A robot's forearm leaves its elbow joint at a right angle, and this piece makes the turn. Take the crossing of the joint's axis z and the forearm's axis x as datum. The joint's flange, 106 mm across, seats at z = 55.5; twelve M4 threads lie in its rim at z = 65.2, and a 4 mm pin stands out of it at z = 66.9, toward +x. An O-ring lies in the rim at z = 58.3. The joint's housing turns from z = 71.5 up. The skin there is 117 mm across; from z = 55 up its outer 1.5 mm are a metal ring and a rubber band, which lie round this piece. The forearm tube ends at x = 64, 91 mm across and 94 over its own rubber band, with a bore of 82 mm that is 21 mm deep and sixteen countersunk holes for M4 at x = 72.0. A slot in the tube's end needs a 4 mm pin at x = 68, toward +z. Each pin stands midway between two screws. Cables with their plugs must pass through without meeting an edge. Sudden braking puts up to 210 N m on the piece. It works in dust and splashes, and 600 are made a year.

A hollow quarter turn that narrows from 117 to 94 mm suits a casting. I pour A356 in a gravity die with the bend on its side, round one sand core, and turn both ends afterwards.

The wall is about 4 mm through the middle. There 210 N m gives roughly 6 MPa before the bend's own stress rise, so casting sets the thickness and not load. Toward the ends the wall thickens to 9.5 and 12 mm. That leads the load into the smaller seats, and the room inside narrows toward them.

At the spigot the cables need rounded edges. The room comes down to 70 mm, and the spigot's bore is 69 mm: left plain, that would be a square step of 0.5 mm at x = 64, and the bore's mouth at x = 84 would be sharp. So both ends of the bore are rounded by 1 mm. The sand core shapes the inner round, and the lathe the one at the mouth. A bore of 70 mm would take away the step but not the edge, as the room closes in there at up to about 50 degrees. At 69 mm the spigot's wall keeps 6.45 mm for the threads.

At the joint a collar takes the flange, with twelve radial countersunk holes and an open slot for its pin. At the other end a spigot 81.9 mm across and 20 long enters the tube. It carries sixteen M4 threads and a hole in which the clocking pin is pressed.

The part in build123d (millimetres):

```python
"""Elbow bend."""

from dataclasses import dataclass
from functools import cache
from math import cos, pi, sin
from build123d import *

ELBOW_OFFSET = 131.5  # upper arm's middle to the forearm's
SEAM_PLAY = 0.05  # a side, on the large turned pilots
LEAD_IN = 0.5
CLEAR = {2: 2.4, 3: 3.4, 4: 4.5, 5: 5.5, 6: 6.6, 10: 11}
SUNK_HEAD = 2.24  # ISO 10642, in diameters
SUNK_BY = 0.2  # under a round face
CLOCK_PIN = (4, 8)
CLOCK_SLOT = 4.04
REAM = 0.02  # a pin's hole is so much under where it is pressed in, and over where it slips
BOARD_T = 1.6
CIRCLIPS = {22: (21, 1.2), 32: (30.3, 1.5), 42: (39.5, 1.75)}  # DIN 471, by shaft: groove, thickness
BAND_T = 1.5
SEAM_GAP = 0.6  # between a collar and the housing that turns on it
WEB = 6
ENCODER_T = 5
ENCODER_GAP = {1.28: 1.4, 1.5: 1.5}  # from a ring to the board, by the width of its poles
BEARING_W = 7
EFFICIENCY = 0.8


@dataclass(eq=False)
class Drive:
    """One size of joint. z runs along its axis toward the cap, from the axis of the neck, which is x."""

    name: str
    r: float  # barrel at the seam
    belly: float
    crown: float  # barrel at the cap's top
    start: float  # the housing's end at the seam
    top: float
    rim: tuple  # slanted rim of the housing: height on the axis, angle
    seam: tuple  # between cap ring and cap
    band: float
    ring: float
    wall: float
    cap_wall: float
    flange_r: float
    flange_t: float
    screw: int
    screws: int
    lengths: tuple  # gear, spline and seam screws
    gear: tuple  # size, ratio
    gear_r: float
    gear_w: float
    gear_bolts: float
    spline_r: float
    spline_t: float
    spline_bolts: float
    flex_r: float
    plate_t: float
    journal: float
    bearing_r: float
    preload: tuple  # the bearings' wave washer: waves, free height, newtons
    shaft_bore: float
    tube: tuple  # cable tube: inner and outer radius
    stator_r: float
    air_gap_r: float
    stack: float
    winding: float
    shelf: float
    clutch_r: float
    brake_r: float  # to the catch pin
    tooth: tuple  # wide at its root and at its tip; radius into the ring
    slip: tuple  # the slip spring: waves, free height, newtons
    encoder_r: float
    track: tuple  # the encoder rings' master track: pole pairs, width of a pole
    bridge_r: float  # to the drive board's row of transistors
    post_r: float
    post_screw: int
    standoffs: tuple
    motor: tuple  # lasting and peak N m, rpm
    peak: float  # at the joint, where the drive limits it
    grams: tuple  # gear unit, motor, input bearing

    def __post_init__(s):
        s.ring_z = s.start - s.band - s.ring  # the next link's shoulder
        s.collar_r = s.r - BAND_T
        s.seam_screw_z = s.start - s.band + SUNK_HEAD * s.screw / 2 + SUNK_BY
        s.roller_z = s.start + s.screw + 0.5  # crossed roller bearing's face, over the screw heads
        s.spline_z = s.start + s.screw - s.spline_t
        s.face = s.spline_z - s.flange_t  # the output face
        s.spline_screw_z = s.face + s.flange_t / 2 + 0.5
        s.gear_top = s.spline_z + s.gear_w
        s.floor = s.gear_top + s.plate_t  # of the gear's bore
        s.gear_thread = s.roller_z + s.lengths[0] - s.floor
        s.rear_bearing_z = s.floor - 0.5 - BEARING_W
        s.seal_r, s.seal_z = s.journal + 3.5, s.floor + 0.5
        s.stack_z = s.floor + 1 + s.winding
        s.web_z, s.web_r = s.shelf - WEB, s.clutch_r + 2
        s.pocket_z = s.floor + 3 * s.screw + 4
        s.boss_r, s.lead_r, s.lead_z = s.stator_r + 4.5, s.stator_r + 3, s.stack_z + s.stack + 0.5
        s.rotor_seat, s.shaft_end = s.journal - 0.5, s.journal - 1.5
        s.encoder_board_z = s.shelf + s.standoffs[0]
        s.motor_ring_z = s.encoder_board_z - ENCODER_GAP[s.track[1]] - ENCODER_T
        s.output_ring_z = s.encoder_board_z + BOARD_T + ENCODER_GAP[s.track[1]]
        s.drive_board_z = s.encoder_board_z + BOARD_T + s.standoffs[1]
        s.cap_seat = s.drive_board_z + BOARD_T + s.standoffs[2]
        s.board_r, s.board_flat = s.post_r + 1.3 * s.post_screw, round(0.8 * s.post_r)
        s.circlip_r, s.circlip_t = CIRCLIPS[2 * s.shaft_end][0] / 2, CIRCLIPS[2 * s.shaft_end][1]
        s.rated = int(s.motor[0] * (s.gear[1] + 1) * EFFICIENCY)


MEDIUM = Drive("Medium", r=58.5, belly=61, crown=56, start=-60, top=84, rim=(40, 24), seam=(50.5, 19), band=11, ring=5.5, wall=3.5, cap_wall=2.2,
               flange_r=53, flange_t=11, screw=4, screws=12, lengths=(35, 20, 10), gear=(25, 100), gear_r=55, gear_w=34, gear_bolts=51,
               spline_r=42.5, spline_t=9, spline_bolts=38.5, flex_r=32, plate_t=4, journal=17.5, bearing_r=23.5, preload=(4, 2.8, 160), shaft_bore=14, tube=(11, 12.5),
               stator_r=46, air_gap_r=32, stack=18, winding=4.5, shelf=8.5, clutch_r=20, brake_r=33, tooth=(6, 1.8, 9), slip=(4, 3.6, 230), encoder_r=27.5, track=(64, 1.28), bridge_r=25,
               post_r=49.5, post_screw=3, standoffs=(18, 15, 30), motor=(1.7, 2.2, 3100), peak=157, grams=(1250, 720, 29))


@dataclass(eq=False)
class TubeEnd:
    """Where a tube meets a casting: the tube sits on a spigot, and its screws lie under a band."""

    r: float
    at: float  # from the joint's axis
    band: float
    seat: float
    length: float
    screw: int
    screws: int
    screw_l: int
    pin_turn: float = 0  # on the spigot

    def __post_init__(e):
        e.collar_r, e.bore, e.screw_z = e.r - BAND_T, e.seat - 1.5 * e.screw - 0.5, e.band - SUNK_HEAD * e.screw / 2 - BAND_T


FORE_ROOT = TubeEnd(r=47, at=64, band=14, seat=41, length=20, screw=4, screws=16, screw_l=10)
BEND_WALL = 4
BORE_ROUND = 1  # at both ends of the spigot's bore, for the cables
DOWN = (Align.CENTER, Align.CENTER, Align.MAX)
SIDEWAYS = Rot(0, 90, 0) * Rot(0, 0, 180)  # z along x, x along z


def chamfered(corners):
    """A closed outline; a corner (r, z, c) is broken by c."""
    points = []
    for before, here, after in zip(corners[-1:] + corners, corners, corners[1:] + corners[:1]):
        corner = Vector(here[:2])
        ends = [corner + (Vector(other[:2]) - corner).normalized() * here[2] for other in (before, after)] if len(here) > 2 else [corner]
        points += [(p.X, p.Y) for p in ends]
    return points


def section(corners):
    """Half section of a round piece, to be revolved about z."""
    return Face(Wire.make_polygon([(r, 0, z) for r, z in chamfered(corners)]))


def circle_of(radius, z, turns):
    return [Rot(0, 0, turn) * Pos(radius, 0, z) for turn in turns]


def evenly(count, phase=0.0):
    return [(k + phase) * 360 / count for k in range(count)]


def radial(radius, z, turns):
    """Places on a cylinder, each with its z outward."""
    return [place * Rot(0, 90, 0) for place in circle_of(radius, z, turns)]


@cache
def sunk_hole(d, depth):
    mouth, shank = SUNK_HEAD * d / 2 + SUNK_BY, CLEAR[d] / 2
    return Solid.revolve(section([(0, 0.1), (mouth + 0.1, 0.1), (shank, shank - mouth), (shank, -depth), (0, -depth)]), 360, Axis.Z)


@cache
def pin_slot(way):
    """For a clocking pin that stands along z; it opens along x."""
    with BuildPart() as slot:
        with BuildSketch(Plane((way * 4.5, 0, -1))):
            SlotCenterToCenter(10, CLOCK_SLOT)
        extrude(amount=CLOCK_PIN[1])
    return slot.part


def spigot_frame(end):
    return Pos(end.at, 0, 0) * SIDEWAYS


def collar_section(s):
    """The collar of the next link, which takes the output flange."""
    return section([(s.flange_r - 3.9, s.ring_z), (s.collar_r, s.ring_z), (s.collar_r, s.start - SEAM_GAP), (s.flange_r - 3.9, s.start - SEAM_GAP)])


def collar_bore(s):
    mouth = s.start - SEAM_GAP
    return section([(0, s.face), (s.flange_r, s.face), (s.flange_r, mouth - LEAD_IN), (s.flange_r + LEAD_IN, mouth), (0, mouth)])


def spigot_section(end, bore, start=0.0):
    return section([(bore, start), (end.seat - SEAM_PLAY, start), (end.seat - SEAM_PLAY, end.length, LEAD_IN), (bore, end.length)])


def make_spigot(end):
    """Its bore is rounded at both ends; the inner round starts inside the bend's wall, so that no square step is left."""
    with BuildPart() as spigot:
        revolve(spigot_section(end, end.bore, -BORE_ROUND / 4))
        fillet(spigot.edges().filter_by(GeomType.CIRCLE).sort_by(SortBy.LENGTH)[:2], BORE_ROUND)
    return spigot.part


def seam_places(s, radius):
    return radial(radius, s.seam_screw_z, evenly(s.screws, 0.5))


def tube_places(end, radius):
    return radial(radius, end.screw_z, evenly(end.screws, 0.5))


def flange_pin(s):
    """The joint's zero: its encoder is set to this pin on the bench."""
    return radial(s.flange_r, s.start - SEAM_GAP - CLOCK_PIN[0], [0])[0]


def spigot_pin(end, turn):
    return radial(end.seat, CLOCK_PIN[0], [turn])[0]


def bend_sections(hollow=False):
    """The quarter turn from the elbow joint's seam to the forearm; the room inside it narrows to the seats at both ends."""
    top, reach = ELBOW_OFFSET + MEDIUM.ring_z, FORE_ROOT.at
    first, last = MEDIUM.r - MEDIUM.flange_r + 4, FORE_ROOT.r - FORE_ROOT.bore - 0.5
    circles = []
    for k in range(11):
        turn, share = k * pi / 20, sin(k * pi / 20) ** 2
        wall = BEND_WALL + (first - BEND_WALL) * (1 - k / 10) ** 5 + (last - BEND_WALL) * (k / 10) ** 5
        swing = reach + (top - reach) * share
        plane = Plane((reach - swing * cos(turn), 0, top - swing * sin(turn)), x_dir=(cos(turn), 0, sin(turn)), z_dir=(sin(turn), 0, -cos(turn)))
        circles.append(Wire.make_circle(MEDIUM.r + (FORE_ROOT.r - MEDIUM.r) * share - wall * hollow, plane))
    return circles


def bend_wall():
    outer, inner = bend_sections(), bend_sections(True)
    return Solid(Shell([*Shell.make_loft(outer).faces(), *Shell.make_loft(inner).faces(), Face(outer[0], [inner[0]]), Face(outer[-1], [inner[-1]])])).fix()


joint, end, spigot = Pos(0, 0, ELBOW_OFFSET), spigot_frame(FORE_ROOT), make_spigot(FORE_ROOT)
with BuildPart() as bend:
    add(bend_wall())
    revolve(joint * collar_section(MEDIUM))
    revolve(joint * collar_bore(MEDIUM), mode=Mode.SUBTRACT)
    add(end * spigot)
    with Locations(*[joint * place for place in seam_places(MEDIUM, MEDIUM.collar_r)]):
        add(sunk_hole(MEDIUM.screw, MEDIUM.collar_r - MEDIUM.flange_r + 1), mode=Mode.SUBTRACT)
    with Locations(*[end * place for place in tube_places(FORE_ROOT, FORE_ROOT.seat)]):
        Cylinder(FORE_ROOT.screw / 2, FORE_ROOT.seat - FORE_ROOT.bore + 1, align=DOWN, mode=Mode.SUBTRACT)
    with Locations(joint * flange_pin(MEDIUM)):
        add(pin_slot(-1), mode=Mode.SUBTRACT)
    with Locations(end * spigot_pin(FORE_ROOT, FORE_ROOT.pin_turn)):
        Cylinder((CLOCK_PIN[0] - REAM) / 2, FORE_ROOT.seat - FORE_ROOT.bore + 1, align=DOWN, mode=Mode.SUBTRACT)

result = bend.part
```
